Background: a worn carrying frame has a spine of adjustable length. This member stiffens a thin back plate, and a bar slides inside it. Heights are from its lower end.

- The back plate is bonded to its front and reaches up to 362. A yoke lies on its rear. Three M6 bolts clamp all three at 292, 322 and 352.
- The sliding bar is 15.4 wide and 25.4 deep. It enters from below by 90 mm at the longest setting and 150 at the shortest.
- Two M6 thumb screws enter the bar from the rear, at 14 and 74 at the longest setting. Their 9.8 mm shoulders must lock the length every 20 mm over 60 mm.
- The upper screw is taken out to adjust. The lower one is only loosened, and must end the travel.
- Loads: 104 N m fore and aft at the lowest bolt, 31 N m of twist, 660 N along.
- 500 a year.

A standard drawn tube of aluminium 6061-T6, 20 × 30 × 2, has a 16 × 26 bore that leaves the bar 0.6 mm of play. Sawn to 362 mm, it needs only drilling and slotting. At the lowest bolt hole the net modulus is about 1,100 mm³, so 104 N m gives 95 MPa, against a yield of 240.

Twist decides the slot. A closed tube sees 31,000 / (2 × 18 × 28 × 2) = 15 MPa in shear. Slit all the way up, it would see over 250 and yield. So a 6.4 mm slot in the rear wall joins only the lower screw's four notches, from 14 to 74, where the bar always fills the tube. The upper screw uses the top one of these and three plain holes above, at 94, 114 and 134.

The notches are 10 mm across, for the 9.8 mm shoulders. The slot's ends stop the lower screw. The M6 bolts pass through 6.4 mm holes in both walls.

CAD program (CadQuery, mm):

```python
"""Spine stiffener. Tube along z; the lower clamp screw runs in the notched slot of its rear wall, and the upper one goes into a row of holes."""

import cadquery as cq

SPINE_TOP = 548
TUBE_W, TUBE_D, TUBE_WALL, TUBE_R, TUBE_FOOT = 20, 30, 2, 1, 186  # drawn tube to EN 754-8, its bore within 0.3
BACK_TRAVEL = 60
BACK_STEP = 20
CLAMP_Z = (200, 260)
CLAMP_SLOT_W = 6.4
NOTCH_D = 10
YOKE_BOLT_Z = (478, 508, 538)
M6_CLOSE = 6.4

NOTCHES = [z - TUBE_FOOT for z in range(CLAMP_Z[0], CLAMP_Z[1] + BACK_TRAVEL + 1, BACK_STEP)]
CLAMP_SLOT = (NOTCHES[0], NOTCHES[0] + BACK_TRAVEL)  # only the lower screw has a slot, which the bar always backs; above it the tube stays closed against twist

tube = (
    cq.Workplane("XY")
    .rect(TUBE_W, TUBE_D)
    .extrude(SPINE_TOP - TUBE_FOOT)
    .edges("|Z")
    .fillet(TUBE_R)
    .faces(">Z")
    .workplane(origin=(0, 0, 0))
    .rect(TUBE_W - 2 * TUBE_WALL, TUBE_D - 2 * TUBE_WALL)
    .cutThruAll()
)

slot = (
    cq.Workplane("XZ")
    .center(0, sum(CLAMP_SLOT) / 2)
    .rect(CLAMP_SLOT_W, CLAMP_SLOT[1] - CLAMP_SLOT[0])
    .extrude(-TUBE_D)
)
notches = (
    cq.Workplane("XZ")
    .pushPoints([(0, z) for z in NOTCHES])
    .circle(NOTCH_D / 2)
    .extrude(-TUBE_D)
)
yoke_holes = (
    cq.Workplane("XZ")
    .pushPoints([(0, z - TUBE_FOOT) for z in YOKE_BOLT_Z])
    .circle(M6_CLOSE / 2)
    .extrude(TUBE_D, both=True)
)

result = tube.cut(slot).cut(notches).cut(yoke_holes)
```
